Datum: pivot axis and the disc's sliding face. Angles run counter-clockwise from above; the rail lies along 0°.
- Carries one 90 mm rail and turns it 90° counter-clockwise and back, to join either of two crossing lines. 50,000 a year.
- Pivot: fixed stud, 4.8 mm across, with a flanged screw 3.2 mm up.
- Driven by an idler: module 1, 14 teeth, 20°, centre 22 mm out at 130°.
- A fixed stop block on the base fills radius 14.3 to 16.8 mm from -57° to -33°, 3.9 mm high. It must end the turn both ways.
- A sprung ridge, 3 mm long and 0.6 mm high, centred 10 mm out at -90°, should click at both ends.
- The rail has two legs, 9 mm either side of the pivot, with shoulders 14.3 mm up. Their pegs are 2.48 mm across and 2.8 mm long.
- A 200 g robot rolls over. The base carries the rail's ends.

The idler's 22 mm centre distance fixes 30 teeth of module 1. A quarter turn uses only part of them, so I put teeth from 22° to 148° and leave the rest of the edge for other work. From -147° to -33° the edge is cut back to 14 mm radius. That gap is 90° wider than the stop block, so its two ends stop the disc.

The disc is an ABS moulding, 3 mm thick, with a 5 mm bore for the stud and 0.2 mm of play under the screw. Two columns raise the rail's legs to 14.3 mm. They are 7.2 mm across at the foot and 4.8 mm above, hollow from below, with six-sided sockets of 2.4 mm. A low rim runs round the top.

Two notches underneath take the ridge. The second runs into the hollow of one column, so the ridge holds there on a short edge only, and that click needs testing. The mould parts at the sliding face, without side cores.

The part in build123d (millimetres):

```python
"""Turntable disc. z counts from the floor under the base, so the sliding face is at z = 5.1 (RIDE_Z)."""

from math import acos, cos, degrees, pi, radians, sin, tan
from build123d import *

CUT = Mode.SUBTRACT
SIDES = (-1, 1)
WALL = 1.4
DRAFT = 1.0
LOW_DRAFT = 0.6  # tall walls, ribs and cores
LAND = 3.0  # a face as low as this needs no draft
PLAY = 0.2  # running and slip fits, on the diameter
GAP = 0.1  # between pieces that only pass or cover each other
LEAD = 0.3  # lead-in chamfers
PEG_D = 2.4
PRESSURE = 20.0  # of all gear teeth
COLUMN_D = 4.8
BASE_Z = 5.0
RIDE_Z = BASE_Z + GAP  # underside of what slides or turns on a base
PIVOT_D = 4.8
FINGER_W = 3.0
PIP_R = 1.3
PIP_H = 0.7
LEG_Y = (36.0, 54.0)
LEG_Z = 19.4
SOCKET_D = 7.2
SOCKET_Z = 13.2
SOCKET_R = 0.7
SLIDE_T = 3.0
RACK_MODULE = 1.0
DISC_TEETH = 30
DISC_R = RACK_MODULE * (DISC_TEETH / 2 + 1)
DISC_SECTOR, DISC_RIM_D, DISC_RIM_H, DISC_RECESS_R = (22.0, 148.0), 27.0, 1.6, 14.0
DRIVE_WAY = 130.0
STOP_WAY = -45.0
STOP_HALF = 12.0
TABLE_LEG = (LEG_Y[1] - LEG_Y[0]) / 2
TABLE_PIP = (0.0, -10.0)
TABLE_TURN = 90.0


def polar(r, angle):
    return r * cos(radians(angle)), r * sin(radians(angle))


def disc(d, x=0.0, y=0.0):
    with BuildSketch() as sketch:
        with Locations((x, y)):
            Circle(d / 2)
    return sketch.sketch


def outline(*points):
    turning = sum(a[0] * b[1] - b[0] * a[1] for a, b in zip(points, points[1:] + points[:1]))
    with BuildSketch() as sketch:
        Polygon(*(points if turning > 0 else points[::-1]), align=None)
    return sketch.sketch


def sector(r, start, end):
    """A wedge that reaches past the radius r."""
    return outline((0, 0), *[polar(1.5 * r, start + (end - start) * k / 4) for k in range(5)])


def hexagon(flats, x=0.0, y=0.0):
    with BuildSketch() as sketch:
        with Locations((x, y)):
            RegularPolygon(flats / 2, 6, major_radius=False, rotation=30)
    return sketch.sketch


def involute(module, teeth, shift=0.0, backlash=0.1, turn=0.0, addendum=1.0):
    """Spur gear with a tooth at the angle turn; backlash in modules, off each tooth."""
    pressure = radians(PRESSURE)
    pitch = module * teeth / 2
    base, tip, root = pitch * cos(pressure), pitch + module * (addendum + shift), pitch - module * (addendum + 0.25 - shift)

    def half(r):
        roll = acos(min(base / r, 1))
        return degrees((pi / 2 + 2 * shift * tan(pressure) - backlash) / teeth + tan(pressure) - pressure - tan(roll) + roll)

    flank = (root, (max(base, root) + tip) / 2 - 0.15 * module, tip)
    with BuildSketch() as sketch:
        with BuildLine():
            for k in range(teeth):
                at, on = turn + 360 * k / teeth, turn + 360 * (k + 1) / teeth
                ThreePointArc(*[polar(r, at - half(r)) for r in flank])
                Line(polar(tip, at - half(tip)), polar(tip, at + half(tip)))
                ThreePointArc(*[polar(r, at + half(r)) for r in flank[::-1]])
                Line(polar(root, at + half(root)), polar(root, on - half(root)))
        make_face()
    return sketch.sketch


def tapered(sketch, z0, z1, angle=DRAFT):
    """The sketch drawn from z0 to z1, narrowing toward z1."""
    solids = extrude(Pos(0, 0, z0) * sketch, z1 - z0, dir=(0, 0, 1), mode=Mode.PRIVATE).solids()
    neutral = Plane((0, 0, z0), z_dir=(0, 0, z1 - z0))
    if angle:
        solids = [s.draft([f for f in s.faces() if abs(f.normal_at().Z) < 0.5], neutral, angle) for s in solids]
    return Part(solids)


def rise(sketch, z0, z1, angle=None, mode=Mode.ADD):
    """A wall, boss or pocket with its root or mouth at z0; it takes draft if it is higher than a land."""
    if angle is None:
        angle = 0 if abs(z1 - z0) <= LAND + 0.01 else DRAFT if abs(z1 - z0) < 8 else LOW_DRAFT
    add(tapered(sketch, z0, z1, angle), mode=mode)


def turned(*points, mode=Mode.ADD):
    """A profile of (radius, z) revolved about z."""
    add(revolve(Plane.XZ * outline(*points), Axis.Z, mode=Mode.PRIVATE), mode=mode)


def bore(d, z0, z1, lead=LEAD, straight=LAND):
    """A hole with a lead-in at its mouth z0; it is straight so far, and has draft beyond."""
    r, way, rest = d / 2, 1 if z1 > z0 else -1, abs(z1 - z0) - straight
    beyond = [(r, z0 + way * straight), (r - rest * tan(radians(DRAFT)), z1)] if rest > 0.5 else [(r, z1)]
    turned((0, z0), (r + lead, z0), (r, z0 + way * lead), *beyond, (0, z1), mode=CUT)


def socket(d, z0, z1):
    """Six-sided, so that a round peg crushes its flats and doesn't split it; the mouth z0 has a lead-in."""
    r, way = d / 2, 1 if z1 > z0 else -1
    rise(hexagon(d), z0, z1, 0, CUT)
    turned((0, z0), (r + LEAD, z0), (r - GAP, z0 + way * (LEAD + GAP)), (0, z0 + way * (LEAD + GAP)), mode=CUT)


def across(sketch, plane, half):
    """The sketch on that plane, drawn out to both sides."""
    return extrude(plane * sketch, half, both=True, mode=Mode.PRIVATE)


def pip(r):
    """The ridge on a detent's finger, or a notch for it."""
    return across(disc(2 * r, 0, BASE_Z + PIP_H - PIP_R), Plane.XZ, FINGER_W / 2 + 4 * (r - PIP_R))


def leg_socket(floor):
    """A stepped column that takes a rail's leg."""
    with BuildPart(mode=Mode.PRIVATE) as step:
        rise(disc(SOCKET_D), floor, SOCKET_Z)
        fillet(step.faces().sort_by(Axis.Z)[-1].edges(), SOCKET_R)
    add(step.part)
    rise(disc(COLUMN_D), SOCKET_Z, LEG_Z)
    socket(PEG_D, LEG_Z, LEG_Z - LAND)
    rise(disc(SOCKET_D - 2 * WALL), RIDE_Z, SOCKET_Z - WALL, mode=CUT)


top = RIDE_Z + SLIDE_T
teeth = involute(RACK_MODULE, DISC_TEETH, turn=DRIVE_WAY + 180 / DISC_TEETH) & sector(DISC_R, *DISC_SECTOR)
recess = sector(DISC_R, STOP_WAY - TABLE_TURN - STOP_HALF, STOP_WAY + STOP_HALF) - disc(2 * DISC_RECESS_R)
plain = disc(2 * DISC_R) - sector(DISC_R, *DISC_SECTOR) - recess
with BuildPart() as table:
    rise(teeth + plain, RIDE_Z, top)
    rise(disc(DISC_RIM_D) - disc(DISC_RIM_D - 2 * WALL), top, top + DISC_RIM_H, 4 * DRAFT)
    with Locations(*[(i * TABLE_LEG, 0) for i in SIDES]):
        leg_socket(top)
    bore(PIVOT_D + PLAY, RIDE_Z, top)
    with Locations(*[Rot(0, 0, -turn) * Pos(*TABLE_PIP) for turn in (0, TABLE_TURN)]):
        add(pip(PIP_R + GAP / 2), mode=CUT)

result = table.part
```
